This cross member closes one end of a slatted garden table top and ties the two side members together. Design it from these interfaces, measured from the middle of the top's outer edge at this end.

- Side members: inner edges at 280 mm left and right, 25 mm thick, flush with this piece. Each has a mortise 50.2 × 10.2 mm, 30.5 deep, with round ends, at half thickness and centred 37.5 mm in.
- Thirteen slats at 42.9 mm pitch, the middle one at 0. Their tenons are 28 × 8 mm, 8 long, centred 11 mm below the top face. The slats' shoulders are 76 mm in, and the tenons must be able to slide here.
- From below, 4 mm screws enter by 20 mm: at 222 mm left and right, 60 mm in (leg rails), and at 0, 28.7 and 52.7 mm in (a stop block).
- Load: 200 N down at the middle, between the rails.
- Outdoors, uncoated. 6,000 a year.

Between rails 444 mm apart, 200 N gives 200 × 444 / 4 = 22 N·m. A teak member 75 mm wide and 25 thick sees about 3 MPa, so the joints decide its shape, not the load.

It is sawn, then routed and drilled. The tenons are 50 × 10 × 30 mm with round edges, to fill the side members' mortises, and a 1 mm chamfer leads them in.

The 75 mm width stops 1 mm short of the slats' shoulders, so this member can swell without pushing them. The slat mortises are 8.5 mm deep, cut 0.2 mm over the tenons' size. They lie 1.5 mm above half thickness and leave 6.9 mm of wood over them.

Screw pilots are 2.8 mm across and 21 deep, which leaves 4 mm under the top face. The stop block hangs at one end only, but both end members get its pilots, so there is one piece to make. The outer edge is rounded by 4 mm.

The part in CadQuery (millimetres):

```python
"""End member. The origin is the centre of the piece, 37.5 mm in from the top's outer edge and at half thickness; +Y faces outward and +Z up."""

from math import radians, sin
import cadquery as cq

SIDES = (-1, 1)
OUTER, INNER = (-1, 1)  # the way along y that each leg frame's head leans
TOP = 700
TOP_T = 25
SIDE_W = 70
END_W = 75
TOP_EDGE_R = 4
SLATS = 13
SLAT_W = 40
SLAT_T = 22  # their weight steadies the table
OPENING = TOP - 2 * SIDE_W
END_Y = (TOP - END_W) / 2
SLAT_PITCH = (OPENING + SLAT_W) / (SLATS + 1)
SLAT_X = [(n - SLATS // 2) * SLAT_PITCH for n in range(SLATS)]
TOP_TENON = (50, 10, 30)
SLAT_TENON = (28, 8, 8)
FIT, GLUE_ROOM, LEAD_IN = 0.2, 0.5, 1
LEG_T = 28
LEAN = 34
ARM = 410
INNER_SPAN = 294
GAP = 2.5  # between moving wood faces
SPAN = {INNER: INNER_SPAN, OUTER: INNER_SPAN + 2 * (LEG_T + GAP)}
HEAD_Y = ARM * sin(radians(LEAN))
RAIL_T = 28
PILOT_D = 2.8
PILOT_DEPTH = 21
SCREW_Y = 290
RAIL_X = SPAN[OUTER] / 2 + LEG_T + GAP + RAIL_T / 2
STOP_SCREWS = (68, 92)
END_PILOTS = [(side * RAIL_X, SCREW_Y - END_Y) for side in SIDES] + [(0, HEAD_Y + y - END_Y) for y in STOP_SCREWS]


def tenons(span, width, thickness, length):
    """The two tenons of a piece that lies along x, with lead-ins."""
    return (
        cq.Workplane("YZ")
        .slot2D(width, thickness)
        .extrude(span / 2 + length, both=True)
        .faces("<X or >X")
        .edges()
        .chamfer(LEAD_IN)
    )


def mortises(face, places, width, thickness, length):
    """What the router takes out of this face, at these places along its x."""
    return (
        face.pushPoints([(x, 0) for x in places])
        .slot2D(width + FIT, thickness + FIT)
        .extrude(-length - GLUE_ROOM)
    )


slat_face = cq.Workplane("XZ", origin=(0, -END_W / 2, (TOP_T - SLAT_T) / 2))
pilots = (
    cq.Workplane("XY", origin=(0, 0, -TOP_T / 2))
    .pushPoints(END_PILOTS)
    .circle(PILOT_D / 2)
    .extrude(PILOT_DEPTH)
)

member = (
    cq.Workplane("XY")
    .box(OPENING, END_W, TOP_T)
    .edges("|X")
    .edges(">Y")
    .fillet(TOP_EDGE_R)
    .union(tenons(OPENING, *TOP_TENON))
    .cut(mortises(slat_face, SLAT_X, *SLAT_TENON))
    .cut(pilots)
)

result = member
```
